Six electrical devices, 143.2 mm long in a row and weighing under 1 kg, need something to clip to inside a sealed outdoor box. Their feet fit the 35 x 7.5 mm profile of EN 60715 with lips 1 mm thick, and close over its front. From the rail's middle, it is held to a plastic plate by two 4.2 mm screws at ±50 mm, with heads 8 mm across and 3.5 high, and the box leaves 146 mm between its walls. We use 30,000 a year.

The devices fix the section, so what is left is length, fixing and stock. I make the rail 144 mm long, which carries the whole row and leaves 1 mm to the wall at each end.

Galvanised strip 1 mm thick is slotted flat, roll-formed and cut to length. The inner bend radius is 0.8 mm, close to the strip's thickness, so the zinc isn't folded sharply. The cut ends are bare, which is acceptable inside a sealed box.

Five slots of 15 x 5.3 mm at 25 mm pitch run down the middle. The outer two fall on the screws and give them nearly 11 mm of shift lengthways, while the 8 mm heads still bear on both sides of the slot. The heads rise 4.5 mm from the plate, inside the 7.5 mm trough, so devices slide over them.

CAD program (CadQuery, mm):

```python
"""DIN rail."""

import cadquery as cq

RAIL_W, RAIL_H, RAIL_T, RAIL_TROUGH, RAIL_R = 35, 7.5, 1, 27, 0.8  # DIN rail, EN 60715
RAIL_L = 144
RAIL_SLOT = (15, 5.3)
RAIL_PITCH = 25
RAIL_SLOTS = 5

edge, outer, inner = RAIL_W / 2, RAIL_TROUGH / 2, RAIL_TROUGH / 2 - RAIL_T
section = [
    (-edge, RAIL_H),
    (-inner, RAIL_H),
    (-inner, RAIL_T),
    (inner, RAIL_T),
    (inner, RAIL_H),
    (edge, RAIL_H),
    (edge, RAIL_H - RAIL_T),
    (outer, RAIL_H - RAIL_T),
    (outer, 0),
    (-outer, 0),
    (-outer, RAIL_H - RAIL_T),
    (-edge, RAIL_H - RAIL_T),
]


def in_bend(e):
    """An edge along the rail, away from its two lips."""
    return abs(e.Center().y) < (outer + edge) / 2


def inside(e):
    """An edge on the inner side of a bend."""
    return RAIL_T / 2 < e.Center().z < RAIL_H - RAIL_T / 2


rail = cq.Workplane("YZ").polyline(section).close().extrude(RAIL_L / 2, both=True)
rail = rail.edges("|X").filter(lambda e: in_bend(e) and inside(e)).fillet(RAIL_R)
rail = rail.edges("|X").filter(lambda e: in_bend(e) and not inside(e)).fillet(RAIL_R + RAIL_T)

slots = (
    cq.Workplane("XY")
    .rarray(RAIL_PITCH, 1, RAIL_SLOTS, 1)
    .slot2D(*RAIL_SLOT)
    .extrude(RAIL_T)
)

result = rail.cut(slots)
```
